- Task: connect the round casing of a mixer's drive to the horizontal arm that holds it.
- Datum is the vertical motor axis, with heights from the arm's axis.
- Casing: aluminium, 92 mm across. Its plain surface runs about 38 mm up and down from the arm's axis. At the rear it has two M5 threads, 21 mm above and 21 mm below that axis.
- Arm: a 16 mm rod whose shoulder seats 86 mm behind the motor axis. In front of the shoulder is an M12 thread, 18 mm long overall.
- The M5 screws must be reached from behind before the arm is fitted.
- Load: 135 N downward at the motor axis, three times the hanging weight.
- Wiped with ethanol; 1,000 a year.

A flat plate would touch the round casing along one line and rock. I therefore mill a saddle of 46 mm radius into a plate 46 mm wide and 58 mm high. The plate is 4 mm thick in the middle, under the screws, and 9 mm at its sides.

The drive's weight tries to pull the casing's top away from the plate, about the plate's lower edge. The upper screw is 50 mm above that edge, so it sees about 135 × 46 / 50 = 124 N, a light load for an M5.

A round boss, 26 mm across, reaches back to the arm's shoulder at 86 mm. It leaves 7 mm of wall round the M12 hole. It also stands 8 mm from each screw's axis, so an M5 cap head fits beside it. The hole is 21 mm deep, 3 mm more than the arm's thread, so the shoulder seats before the thread reaches the bottom.

6061-T6 is light and quick to mill, and the stresses are low. Powder coating covers the outside.

CAD program (OpenSCAD, mm):

```openscad
// Arm bracket. z points backward from the motor's axis, which lies along y.

$fn = 96;

BRACKET_W = 46;
BRACKET_H = 58;
BRACKET_BACK = 50;
BRACKET_FRONT = 41;
BOSS_D = 26;
BOSS_END = 86;
BRACKET_PITCH = 42;
ARM_TAP = 21;
BODY_D = 92;
BRACKET_AT = [[0, -BRACKET_PITCH / 2], [0, BRACKET_PITCH / 2]];

corner_r = 2;
boss_chamfer = 1;
eps = 0.01;

module plate() {
    translate([0, 0, BRACKET_FRONT])
        linear_extrude(BRACKET_BACK - BRACKET_FRONT)
            offset(r = corner_r)
                square([BRACKET_W - 2 * corner_r, BRACKET_H - 2 * corner_r], center = true);
}

module boss() {
    rotate_extrude()
        polygon([
            [0, BRACKET_BACK - eps],
            [BOSS_D / 2, BRACKET_BACK - eps],
            [BOSS_D / 2, BOSS_END - boss_chamfer],
            [BOSS_D / 2 - boss_chamfer, BOSS_END],
            [0, BOSS_END]
        ]);
}

difference() {
    union() {
        plate();
        boss();
    }

    // motor body
    rotate([90, 0, 0])
        cylinder(d = BODY_D, h = BRACKET_H + 2 * eps, center = true, $fn = 360);

    // arm tap
    translate([0, 0, BOSS_END - ARM_TAP])
        cylinder(r = 6, h = ARM_TAP + eps);

    // bracket screws
    for (p = BRACKET_AT)
        translate(p)
            cylinder(r = 2.75, h = BOSS_END);
}
```
